Two hinges break through this show face, which covers the back of a polished box below its lid. The board behind it is 217 mm wide and 186 mm high. Each hinge is 60 mm long, centred 52 mm from the middle, with its pin in the plane of the finished face and level with the upper edge. The hinge leaf is 3.4 mm thick and passes through the face just below that edge; the 5.6 mm knuckle reaches 2.8 mm below it. Show faces 1.5 mm thick adjoin at both upright edges. The case is sanded and its edges rounded to 0.8 mm after gluing. The hinges bear on the board, not on this piece. We need 200 a year, in figured wood to match the other sides.

The sheet is figured mahogany, 1.5 mm thick like its neighbours, so that the mitres at the upright edges meet and the sanded finish has some depth. It is pressed on the board oversize and trimmed with it.

Two notches in the upper edge let the hinges through. Each is 60.5 mm long and 3.65 mm deep: the leaf's size with 0.25 mm of room at each end and below. That also clears the knuckle. With the veneer cut away, the leaf rests on the solid board and cannot crush or lift a thin edge.

The notch corners keep a 0.8 mm cutter radius. Between the notches 43.5 mm of edge remains, and 27.75 mm outside each, so no narrow tongue of cross-grain is left to break off. A 0.4 mm chamfer eases the outer edge along the seam.

The part in CadQuery (millimetres):

```python
"""Body back veneer."""

import math

import cadquery as cq

WIDTH, BODY_H = 220, 186
VENEER, EDGE_R, SEAM_EASE = 1.5, 0.8, 0.4
LET_IN = 0.25  # room round brassware in its recess
STOP_HINGE_L = 60  # length along the pin
STOP_HINGE_T = 3.4  # leaf thickness
HINGE_Y = 52
CUTTER_R = 0.8


def mitred_sheet(length):
    """Its edges are sanded round on the glued case."""
    x, z = WIDTH / 2 - EDGE_R, VENEER - EDGE_R  # centre of the rounding

    def on_round(angle):
        a = math.radians(angle)
        return x + EDGE_R * math.cos(a), z + EDGE_R * math.sin(a)

    tip_x, tip_z = on_round(45)
    mid_x, mid_z = on_round(67.5)
    return (
        cq.Workplane("XZ")
        .moveTo(-(WIDTH / 2 - VENEER), 0)
        .lineTo(WIDTH / 2 - VENEER, 0)
        .lineTo(tip_x, tip_z)
        .threePointArc((mid_x, mid_z), (x, VENEER))
        .lineTo(-x, VENEER)
        .threePointArc((-mid_x, mid_z), (-tip_x, tip_z))
        .close()
        .extrude(length)
    )


def veneer(height):
    """Square at the seam and at the floor, mitred elsewhere."""
    section = (
        cq.Workplane("YZ")
        .polyline(
            [
                (0, 0),
                (-height, 0),
                (-height, VENEER),
                (-SEAM_EASE, VENEER),
                (0, VENEER - SEAM_EASE),
            ]
        )
        .close()
        .extrude(WIDTH, both=True)
    )
    return mitred_sheet(height).intersect(section)


plain = veneer(BODY_H)

recesses = (
    cq.Workplane("XY")
    .pushPoints([(-HINGE_Y, 0), (HINGE_Y, 0)])
    .rect(STOP_HINGE_L + 2 * LET_IN, 2 * (STOP_HINGE_T + LET_IN))
    .extrude(VENEER)
    .edges("|Z")
    .fillet(CUTTER_R)
)

result = plain.cut(recesses)
```
